One side of a robot's lifting joint turns in a 90 x 125 x 18 mm ball bearing, and this part holds that bearing on the iron turret, with up to 25 kN of radial load; the yearly need is 25. Seen from the joint's axis, with angles counted from the rear upward, the turret's face offers six M10 threads at 162 mm radius (130° to 270° in steps of 28°) and two 12 mm dowels at 144° and 256°. A 14 mm thick encoder screws to the outside on a 139 mm circle, the swinging arm passes 35 mm from the turret's face, a rolled cover lies round the part at 183 mm radius, with M5 screws into the rim at 112.5° and 247.5°, 10 mm from the turret's face, and two cover posts with M8 studs stand 148 mm behind and 147 mm below the axis, and 195 mm behind and 90 mm below. On the inner face, two cable clamps sit 82 and 160 mm from the axis, on a line that rises 13° to the rear, each with two M5 screws 44 mm apart across that line.

The arm leaves 35 mm and the encoder takes 14 mm, so the shield can be at most 21 mm thick. I make it 20 mm: 18 mm for the bearing and a 2 mm lip behind it.

A flat piece with few features suits S355 plate, flame-cut to shape. Rolled plate is seldom flat, so it starts 5 mm thicker and its turret side is milled before the bearing's seat is bored.

The outline is a disc of 183 mm radius, on whose rim the cover rests, with a tail to the rear that carries the two posts.

The turret holds the shield on one side only, so the load acts about 91 mm beside the middle of the two dowels. If the screws slip, the dowels, 269 mm apart, see up to about 17 kN each, or under 160 MPa in shear. They are reamed through shield and turret together, which keeps the bearing in line with the drive. The M10 heads are sunk.

CAD program (build123d, mm):

```python
"""Bearing shield. The joint's axis runs along y through x = -360, z = 625; +x is the rear and +z is up.
The turret's face lies at y = -115, and the shield's outside looks along -y."""

import math
from collections import namedtuple
from functools import cache
from build123d import *

OFFSET = 360  # from the origin forward to the joint's axis
SHOULDER_Z = 625
TONGUE_R = 185
PITCH = {3: 0.5, 4: 0.7, 5: 0.8, 6: 1, 8: 1.25, 10: 1.5, 12: 1.75, 16: 2, 20: 2.5}
CLEARANCE = {3: 3.4, 4: 4.5, 5: 5.5, 6: 6.6, 8: 9, 10: 11, 12: 13.5, 16: 17.5, 20: 22}
HEAD = {3: 5.5, 4: 7, 5: 8.5, 6: 10, 8: 13, 10: 16, 12: 18, 16: 24, 20: 30}  # ISO 4762
STOCK = 4  # the cutters of seats and flats start twice this far above the face
LEAD = 0.5  # lead-in chamfers
HOUSING_FIT = 0.002
CUP_FIT = 0.02
X = (1, 0, 0)
Y = (0, 1, 0)
NY = (0, -1, 0)
Bolts = namedtuple("Bolts", "m count circle start", defaults=[0])
BEARINGS = {"6003": (17, 35, 10), "6005": (25, 47, 12), "61906": (30, 47, 9), "61909": (45, 68, 12), "NA4912": (60, 85, 26), "61918": (90, 125, 18)}
NEEDLES = {"HK3012": (30, 37, 12)}
O_LEAD_ANGLE = 20
CLAMP_SCREW_Y = 22
ENCODER_BOLTS = Bolts(4, 3, 139, 60)
SHOULDER = (-OFFSET, SHOULDER_Z)
TURRET_Y = (-115, 135)
SHIELD_T, SHIELD_TAIL = 20, [(-360, 548), (-360, 446), (-232, 432, 10), (-146, 432, 15), (-146, 548, 15)]
SHIELD_BOLT_R, SHIELD_BOLT_ANGLES, SHIELD_DOWEL_ANGLES = 162, (130, 158, 186, 214, 242, 270), (144, 256)
HOOD_POSTS = [(-212, 478), (-165, 535)]
TONGUE_T = 2
TONGUE_SCREWS = (112.5, 247.5)
TRUNK_SLOPE, SHIELD_CLAMPS, SHIELD_DOWEL = 13, (82, 160), 12  # slope of the clamped cables on the shield's inner face, the clamps' distances from the joint's axis, and the dowels' diameter


def outline(corners, plane=Plane.XY, inset=0):
    """A face through corners (x, y) or (x, y, radius)."""
    with BuildSketch() as sketch:
        Polygon(*[c[:2] for c in corners], align=None)
        for x, y, radius in (c for c in corners if len(c) > 2 and c[2]):
            fillet(sketch.vertices().sort_by_distance((x, y, 0))[0], radius)
        if inset:
            offset(amount=-inset, kind=Kind.INTERSECTION)
    face = sketch.face()
    return plane * (face if face.normal_at().Z > 0 else -face)


def side(y, out=-1):
    """A plane at y that looks along -y or +y; its x is the piece's."""
    return Plane((0, y, 0), (1, 0, 0), (0, out, 0))


def polar(radius, angle, centre=(0, 0)):
    return centre[0] + radius * math.cos(math.radians(angle)), centre[1] + radius * math.sin(math.radians(angle))


def circle_of(bolts, centre=(0, 0), turn=0):
    return [polar(bolts.circle / 2, bolts.start + turn + 360 * k / bolts.count, centre) for k in range(bolts.count)]


def on_y(y, points=((0, 0),)):
    return [(x, y, z) for x, z in points]


def facing(point, out, x_dir=None):
    return (Plane(point, x_dir, out) if x_dir else Plane(point, z_dir=out)).location


def rectangle(x, y, radius=0):
    return [(x[0], y[0], radius), (x[1], y[0], radius), (x[1], y[1], radius), (x[0], y[1], radius)]


def lead_rise(length, angle=O_LEAD_ANGLE):
    return round(length * math.tan(math.radians(angle)), 3)


Holes = namedtuple("Holes", "at out d depth kind blind")  # kind: drill, ream or tap
Seat = namedtuple("Seat", "at out d depth rough lead core lead_angle", defaults=[0, 0, 0, 0, 45])  # a round face or bore; rough: the hole before; core: what is left standing
Flat = namedtuple("Flat", "at out corner sunk", defaults=[0, 0])  # a face between two opposite corners; sunk: below the face round it


def drilled(at, out, d, depth):
    return Holes(at, out, d, depth, "drill", False)


def clear(at, out, m, depth):
    return drilled(at, out, CLEARANCE[m], depth)


def tapped(at, out, m, depth, blind=True):
    return Holes(at, out, m, depth, "tap", blind)


def reamed(at, out, d, depth, blind=True):
    return Holes(at, out, d, depth, "ream", blind)


def sunk(at, out, m):
    return Seat(at, out, HEAD[m] + 2, m + 1)


def housing(name):
    """Diameter and depth of a bearing's seat."""
    _, d, width = {**BEARINGS, **NEEDLES}[name]
    return d - (CUP_FIT if name in NEEDLES else HOUSING_FIT), width


def pilot(holes):
    """Diameter and depth of the drill that goes first."""
    if holes.kind == "tap":
        return round(holes.d - PITCH[holes.d] + 0.01, 1), holes.depth + 2 * PITCH[holes.d]
    return (round(holes.d) - 0.15, holes.depth + 1) if holes.kind == "ream" else (holes.d, holes.depth)


def cutter(feature):
    """What one hole or seat takes away, as a profile."""
    r, depth, over = feature.d / 2, feature.depth, 2 * STOCK
    if isinstance(feature, Seat):
        rim = r + lead_rise(feature.lead, feature.lead_angle)
        mouth = [(r, -feature.lead), (rim, 0), (rim, over)] if feature.lead else [(r, over)]
        return [(feature.core / 2, over), (feature.core / 2, -depth), (r, -depth), *mouth]
    if not feature.blind:
        return [(0, 1), (0, -depth - 1), (r, -depth - 1), (r, 1)]
    d, deep = pilot(feature)
    wall = [(d / 2, -deep), (d / 2, -depth), (r, -depth)] if feature.kind == "tap" else [(r, -deep)]
    return [(0, 1), (0, -deep - 0.3 * d), *wall, (r, 1)]


def machine(features):
    for feature in features.values():
        if isinstance(feature, Flat):
            plane = Plane(feature.at[0], Y if feature.out[0] else X, feature.out)
            far = plane.to_local_coords(Vector(feature.at[1]))
            extrude(outline(rectangle((0, far.X), (0, far.Y), feature.corner), plane), feature.sunk + 2 * STOCK, feature.out, mode=Mode.SUBTRACT)
        else:
            tool = Solid.revolve(outline(cutter(feature), Plane.XZ), 360, Axis.Z)
            add([facing(p, feature.out) * tool for p in feature.at], mode=Mode.SUBTRACT)


def holes_on(place, points):
    return [tuple((place * Pos(*p)).position) for p in points], tuple(place.z_axis.direction)


def tongue_screws(y, radius):
    return [(on_y(y, [polar(radius, a, SHOULDER)]), on_y(0, [polar(1, a)])[0]) for a in TONGUE_SCREWS]


TONGUE_SCREW_Y = (TURRET_Y[0] - SHIELD_T / 2, 50)  # into the bearing shield and into the turret's web
CLAMP_FEET = [(0, CLAMP_SCREW_Y), (0, -CLAMP_SCREW_Y)]
SHIELD_Y = TURRET_Y[0] - SHIELD_T
SHIELD_BOLTS = [polar(SHIELD_BOLT_R, a, SHOULDER) for a in SHIELD_BOLT_ANGLES]
SHIELD_DOWELS = [polar(SHIELD_BOLT_R, a, SHOULDER) for a in SHIELD_DOWEL_ANGLES]
TRUNK_WAY = facing((-OFFSET, TURRET_Y[0], SHOULDER_Z), Y, X) * Rot(0, 0, -TRUNK_SLOPE)
SHIELD_CUTS = {
    "bearing seat": Seat(on_y(SHIELD_Y, [SHOULDER]), NY, *housing("61918"), 114, LEAD),
    "heads": sunk(on_y(SHIELD_Y, SHIELD_BOLTS), NY, 10),
    "bolts": clear(on_y(SHIELD_Y, SHIELD_BOLTS), NY, 10, SHIELD_T),
    "dowels": reamed(on_y(SHIELD_Y, SHIELD_DOWELS), NY, SHIELD_DOWEL, SHIELD_T, False),
    "posts": tapped(on_y(SHIELD_Y, HOOD_POSTS), NY, 8, SHIELD_T, False),
    "encoder": tapped(on_y(SHIELD_Y, circle_of(ENCODER_BOLTS, SHOULDER)), NY, 4, 10),
    "clamps": tapped(*holes_on(TRUNK_WAY, [(x, y) for x in SHIELD_CLAMPS for _, y in CLAMP_FEET]), 5, 12),
    **{f"tongue {k + 1}": tapped(*s, 5, 12) for k, s in enumerate(tongue_screws(TONGUE_SCREW_Y[0], TONGUE_R - TONGUE_T))}}


def shield_blank():
    with BuildSketch() as blank:
        add(outline(SHIELD_TAIL))
        with Locations(SHOULDER):
            Circle(TONGUE_R - TONGUE_T)
            Circle(SHIELD_CUTS["bearing seat"].rough / 2 + 1, mode=Mode.SUBTRACT)
    return blank.face()


@cache
def make_bearing_shield():
    with BuildPart() as shield:
        extrude(side(TURRET_Y[0]) * shield_blank(), SHIELD_T, NY)
        machine(SHIELD_CUTS)
    return shield.part


result = make_bearing_shield()
```
